- One of a pair of sliding blades that sweep the first chamber of a vacuum pump. 6,000 a year.
- Datum: shaft axis. The iron chamber is 80 in bore and 80 long, with its axis 8 below the shaft; its floor corner has R0.2.
- Rotor: 63.9 across, with a slot 7 wide right through it. Both vanes share the slot, back to back.
- Two springs, 3.7 across, on 2.5 × 30 pins, push the pair apart. They sit 22 either side of mid-length, and measure 38 when the tips stand 80 apart.
- 1,440 rpm; up to 1.7 bar between the two sides.
- Mineral oil film, 13 to 65 °C.

The vane rubs on iron at up to 7.2 m/s with only an oil film, so it should be light and kind to the bore. Phenolic laminate is both, and is milled from sheet.

At 35 high, the vane stands 16 out of the rotor at most and keeps 19 in the slot. The pair never comes closer than about 8 back to back. At full reach, 1.7 bar gives 218 N and bends the root at under 3 MPa.

Laminate grows more than iron, so 0.07 is left at each end. Thickness is 6.95 in the 7 slot.

The vane leans up to 11.5° to the bore. Two R3 edges keep the contact on the rounded part of the tip throughout. The tip's end corners are cut 0.3 to clear the chamber's R0.2.

Spring holes of 4 leave walls of about 1.5. They are 14 deep, so the springs are guided over 28 of their 38 mm.

CAD program (FreeCAD, mm):

```python
"""HV (high-vacuum) vane. The origin is the middle of its inner edge, not the shaft axis; x runs along the shaft, z out to the tip."""

import FreeCAD as App
import Part
from FreeCAD import Vector

HV_L = 80
CORNER_BREAK = 0.3  # at both ends of the tip, to clear the R0.2 that the boring tool leaves at the chamber's floor
VANE_PLAY = 0.07  # at each end: laminate grows more than iron when hot
VANE_T = 6.95
TIP_R = 3
HV_VANE_H = 35
SPRING_HOLE = 4
HV_SPRINGS = (-22, 22)
HV_SPRING_DEEP = 14

length = HV_L - 2 * VANE_PLAY
height = HV_VANE_H

vane = Part.makeBox(length, VANE_T, height, Vector(-length / 2, -VANE_T / 2, 0))
tip = [e for e in vane.Edges if e.CenterOfMass.z > height - 0.01 and abs(e.CenterOfMass.x) < 0.01]
vane = vane.makeFillet(TIP_R, tip)

side = Part.makePolygon([Vector(x, -VANE_T, z) for x, z in (
    (-length / 2, 0),
    (length / 2, 0),
    (length / 2, height - CORNER_BREAK),
    (length / 2 - CORNER_BREAK, height),
    (-length / 2 + CORNER_BREAK, height),
    (-length / 2, height - CORNER_BREAK),
    (-length / 2, 0),
)])
vane = vane.common(Part.Face(side).extrude(Vector(0, 2 * VANE_T, 0)))

holes = [Part.makeCylinder(SPRING_HOLE / 2, HV_SPRING_DEEP, Vector(x, 0, 0)) for x in HV_SPRINGS]
vane = vane.cut(holes)

result = vane.removeSplitter()
Part.show(result)
```
